A prosthetic finger is moved by a loop of 0.6 mm braided cord, which stretches in use. Its two ends come out through the back of the fingertip and need something to be knotted on, with which the laboratory can tighten the loop by hand without opening the hand.

Take the insert's outer face as zero. It is an M4 x 0.7 insert, 6 mm long, melted into the plastic; the hole behind it goes on to 6.6 mm. Around it is a recess 6 mm across and 1 mm deep at most. The cord arrives along the insert's axis.

The loop must shorten by 5 mm in all. The cord pulls inwards with up to 96 N, and its fibres fray on any sharp edge. Five digits to a hand, five hands a year: 25 pieces.

A hollow screw does both jobs. The two ends pass through a 1.5 mm bore, wide enough for two 0.6 mm cords side by side, and the knot sits on the head. One turn outwards moves the knot 0.7 mm and takes up 1.4 mm of loop, since both ends move. Left free, the knot turns with the head and twists the two cords together. So the laboratory holds it still meanwhile with blunt tweezers, by the cut ends, which carry no load and are left at least 3 mm long beyond the knot. The 5 mm therefore needs 3.6 turns, or 2.5 mm of lift, which leaves 3.5 mm of the screw in the insert. A bare thread has nothing to hold its setting against the cord's changing pull. So the thread is coated, after tumbling and before fitting, with a locking compound of the kind that dries on it and lets it be turned again. The screw then runs stiff and stays wherever it is set.

It is turned from C360 brass, which cuts cleanly at this size. Both mouths of the bore are countersunk 0.3 mm, and the piece is tumbled smooth for the cord's sake.

The head is 5.5 mm across and 2 mm high, so it enters the recess and still stands out for the fingers, which grip a straight knurl. A 3.1 mm neck under it lets the head come right down. There 96 N acts on 5.8 mm², only 17 MPa.

The model, in build123d:

```python
"""Tendon adjuster. Its head has a straight knurl and its thread a dry locking coat, which aren't drawn"""

import math
from build123d import *

LEAD_IN = 0.4
ADJUSTER = 4
ADJUSTER_L = 6
ADJUSTER_BORE = 1.5
ADJUSTER_HEAD = (5.5, 2)
ADJUSTER_RELIEF = (3.1, 1.2)
SMALL_CHAMFER = 0.3
Z = Vector(0, 0, 1)
CUT = Mode.SUBTRACT


def outline(corners):
    """A flat face through corners (u, v, radius)."""
    spots, bends = [Vector(u, v) for u, v, _ in corners], []
    for before, here, after, (_, _, r) in zip(spots[-1:] + spots, spots, spots[1:] + spots, corners):
        a, b = (before - here).normalized(), (after - here).normalized()
        half = math.acos(a.dot(b)) / 2
        bends.append((here + a * r / math.tan(half), here + (a + b).normalized() * (r / math.sin(half) - r), here + b * r / math.tan(half), r))
    edges = []
    for (start, middle, end, r), following in zip(bends, bends[1:] + bends):
        if r:
            edges.append(Edge.make_three_point_arc(start, middle, end))
        edges.append(Edge.make_line(end, following[0]))
    return Face(Wire(edges))


def boss(at, way, d, length, mode=Mode.ADD):
    with Locations(Plane(at, z_dir=way)):
        Cylinder(d / 2, length, align=(Align.CENTER, Align.CENTER, Align.MIN), mode=mode)


def bore(at, way, d, depth, lead=0.0):
    """A hole from a point along a direction, with a lead-in chamfer if asked."""
    boss(at, way, d, depth, CUT)
    if lead:
        with Locations(Plane(at, z_dir=way)):
            Cone(d / 2 + lead, d / 2, lead, align=(Align.CENTER, Align.CENTER, Align.MIN), mode=CUT)


def turned(profile, mode=Mode.ADD):
    """A body of revolution about z, from corners (r, z) or (r, z, radius)."""
    revolve(Plane.XZ * outline([(*corner, 0)[:3] for corner in profile]), Axis.Z, mode=mode)


(head_d, head_h), (neck_d, neck_l), r, c = ADJUSTER_HEAD, ADJUSTER_RELIEF, ADJUSTER / 2, LEAD_IN
with BuildPart() as adjuster:
    turned([(0, -ADJUSTER_L), (r - c, -ADJUSTER_L), (r, c - ADJUSTER_L), (r, -neck_l), (neck_d / 2, -neck_l), (neck_d / 2, 0), (head_d / 2, 0), (head_d / 2, head_h), (0, head_h)])
    for z, way in ((head_h, -Z), (-ADJUSTER_L, Z)):
        bore((0, 0, z), way, ADJUSTER_BORE, ADJUSTER_L, SMALL_CHAMFER)

result = adjuster.part
```
